Please design the nosepiece that fits a hand rivet setter to 3.2 mm blind rivets, with mandrels up to 2.0 mm. Measure back from its seat.

It seats on the 11.5 mm front face of a steel cap, tapped M8 x 0.75 from 0.5 to 7 mm deep. When not in use it screws into a 2.8 mm plate with the same thread. Users turn it with an 11 mm spanner, 2 mm thick.

With the tool open, three spring-loaded jaws come up behind it, shut to a 1.5 mm gap. Their front ends stand at 4.3 mm and slope inward and back at 45 degrees from a radius of 2.73 mm. The nosepiece must drive them back along their cone, 12 degrees to the axis, until the gap is 2.5 to 2.7 mm. A wider gap wastes stroke.

The spent mandrel must find its way out forward. The rivet's flange, about 6 mm across, presses with 3.2 kN. Quantity: 10,000 a year.

The tail's length sets the jaw gap. Its end is 4.1 mm across, so it meets the jaws' slopes 2.73 - 2.05 = 0.68 mm in, at 5.0 mm. I run it on to 8.0 mm. Of those 3.0 mm the jaws retreat 3.0 / (1 + tan 12°) = 2.5 mm, since they also move outward on the 45 degree cone. The gap becomes 1.5 + 2 x 2.5 x tan 12° = 2.56 mm.

The bore is 2.4 mm, with a 3.7 mm funnel at the tail that leads the mandrel back out. The front narrows to 5 mm, inside the rivet's flange; 3200 N on its 15 mm² is 212 MPa.

The hexagon is 3.2 mm high, more than the spanner's thickness. A 7 mm neck beneath it lets it seat in both cap and plate.

I use C45, headed cold, with thread and neck rolled. It is then drilled, hardened against wear, zinc plated and baked.

CAD program (FreeCAD, mm):

```python
"""Nosepiece 32. It seats on z = 0; its tail points to -z, so what the brief measures back from the seat is negative here."""

from math import cos, radians, sin, tan

import FreeCAD as App
import Part
from FreeCAD import Vector

HEX, HEX_H, NOSE_H, NOSE_D, NOSE_TIP_D = 11, 3.2, 7, 8.2, 5
NOSE_THREAD, NOSE_PITCH, NOSE_THREAD_L, NOSE_NECK_D = 8, 0.75, 6.3, 7  # M8 x 0.75, relieved under the head so that it seats
NOSE_BLANK_D = 7.5  # before the thread is rolled
NOSE_TAIL_D, NOSE_POINT_D, FUNNEL_D, SPREAD = 6, 4.1, 3.7, 45  # the coned tail that spreads the jaws
NOSEPIECES = {"3.2": (2.4, 15), "4.0": (2.9, 16.2), "4.8": (3.2, 17.4)}


def turned(profile):
    """A solid of revolution about z, from (radius, z) corners."""
    points = [Vector(r, 0, z) for r, z in profile]
    face = Part.Face(Part.makePolygon(points + points[:1]))
    return face.revolve(Vector(0, 0, 0), Vector(0, 0, 1), 360)


def nose_outline(size, thread_d, neck_d):
    """A nosepiece before its hexagon and bore."""
    end, point, tail, rim = NOSE_H - NOSEPIECES[size][1], NOSE_POINT_D / 2, NOSE_TAIL_D / 2, HEX / 2 + 1
    cone = [(0, end), (point, end), (tail, end + (tail - point) * tan(radians(SPREAD))), (tail, -NOSE_THREAD_L - 0.5)]
    shank = [(NOSE_BLANK_D / 2, -NOSE_THREAD_L), (thread_d / 2, -NOSE_THREAD_L), (thread_d / 2, -NOSE_PITCH), (neck_d / 2, -NOSE_PITCH), (neck_d / 2, 0)]
    head = [(rim, 0), (rim, HEX_H - 0.6), (HEX / 2 - 0.1, HEX_H), (NOSE_D / 2, HEX_H), (NOSE_TIP_D / 2, NOSE_H), (0, NOSE_H)]
    return [*cone, *shank, *head]


size = "3.2"

bore, length = NOSEPIECES[size]
corner = HEX / cos(radians(30)) / 2
corners = [Vector(corner * cos(radians(a)), corner * sin(radians(a)), -length) for a in range(0, 360, 60)]
hexagon = Part.Face(Part.makePolygon(corners + corners[:1])).extrude(Vector(0, 0, 2 * length))

hole = Part.makeCylinder(bore / 2, 2 * length, Vector(0, 0, -length))
funnel = Part.makeCone(FUNNEL_D / 2, 0, FUNNEL_D / 2, Vector(0, 0, NOSE_H - length))  # 90 degrees

result = turned(nose_outline(size, NOSE_THREAD, NOSE_NECK_D)).common(hexagon).cut(hole).cut(funnel)
Part.show(result)
```
